- Closes one side of the body of a walk-behind glazing robot. The battery comes out through it.
- Datum: x from the front axle, forward positive; z from the ground; mm.
- Welded neighbours: floor at z 170 to 175 from x −690; rear wall, which rises at x −690 to z 255, runs forward to −604 and rises to 522; bulkhead at x −326 to −321; sloping shoulder from (−300, 522) to (−195, 392).
- Battery: 258 long, 211 high, x −584 to −326, sliding out sideways on rails whose top is at z 197.
- Door: M4 screws at (−584, 435), (−313, 435), (−312, 297) and (−312, 274).
- Hinges: M4 screws at z 179, x −539, −491, −412 and −364.
- Two more M4 screws at (−660, 210) and (−618, 205).
- Ahead of x −296 the plate stays open below z 290, but for a radius of 25 in the corner: the stabiliser's lugs and arm reach through there, about a pin at (−226, 165), and the front wheel, of radius 185 about (0, 185), can shift inwards past the plate.
- The rails carry the battery's weight. Rain and site dirt.
- 300 a year.

The plate has to close the box, locate its neighbours for welding and let a battery through. I cut it from 4 mm S235, flat, so that one laser program gives outline, doorway and screw holes, and the same blank serves both sides of the machine.

The outline follows the stepped rear wall and the sloping shoulder, so their edges show the welder where they go. The doorway is 270 × 230 mm. Its sill lies at z 190, 7 mm under the rails' top, so the battery slides over it without being lifted. Above the battery 12 mm stay free, and behind it another 12.

A strip 20 mm high remains under the sill and takes the hinge screws. All ten screw holes are threaded M4 in the plate itself, so no nuts are needed behind it. The doorway's corners have a radius of 3 mm.

CAD program (CadQuery, mm):

```python
"""Side plate, drawn flat: X is the brief's x, Y is its z, and Z is the plate's thickness."""

import cadquery as cq

WHEEL_R = 185
FLOOR_Z = 170
WALL_T = 4
BOX_REAR = -604
BOX_FRONT = -300
BOX_TOP = 522
STEP_X, STEP_Z = -690, 255
BULKHEAD_X = -326
HOOD_R = 207
NOSE_TOP, SHOULDER_X = WHEEL_R + HOOD_R, -195
SILL_Z = 190
DOORWAY = (-596, BULKHEAD_X, 420)  # rear, front, top
HINGES_X = (-515, -388)
HINGE_SCREWS = (24, 11)
DOOR_SCREWS = [(-584, 435), (-313, 435), (-312, 297), (-312, 274)]
STEP_SCREWS = [(-660, 210), (-618, 205)]
SIDES = (-1, 1)  # rear and front screw of a hinge


def outline(corners):
    """A polygonal plate; a corner's third number is its radius."""
    plate = cq.Workplane("XY").polyline([c[:2] for c in corners]).close().extrude(WALL_T)
    for x, y, radius in (c for c in corners if len(c) > 2):
        plate = plate.edges(cq.selectors.NearestToPointSelector((x, y, WALL_T / 2))).fillet(radius)
    return plate


def window(x0, x1, y0, y1, radius):
    return (
        cq.Workplane("XY", origin=(x0, y0, 0))
        .box(x1 - x0, y1 - y0, WALL_T, centered=False)
        .edges("|Z")
        .fillet(radius)
    )


def hinge_screws(leaf):
    return [(x + s * HINGE_SCREWS[0], SILL_Z + leaf * HINGE_SCREWS[1]) for x in HINGES_X for s in SIDES]


side = outline([
    (STEP_X, FLOOR_Z),
    (-296, FLOOR_Z, 5),
    (-296, 290, 25),
    (-172, 302, 10),
    (-165, NOSE_TOP),
    (SHOULDER_X, NOSE_TOP),
    (BOX_FRONT, BOX_TOP),
    (BOX_REAR, BOX_TOP),
    (BOX_REAR, STEP_Z, 4),
    (STEP_X, STEP_Z, 8),
])
side = side.cut(window(DOORWAY[0], DOORWAY[1], SILL_Z, DOORWAY[2], 3))
side = (
    side.faces(">Z")
    .workplane(origin=(0, 0, WALL_T))
    .pushPoints(DOOR_SCREWS + hinge_screws(-1) + STEP_SCREWS)
    .hole(4)
)

result = side
```
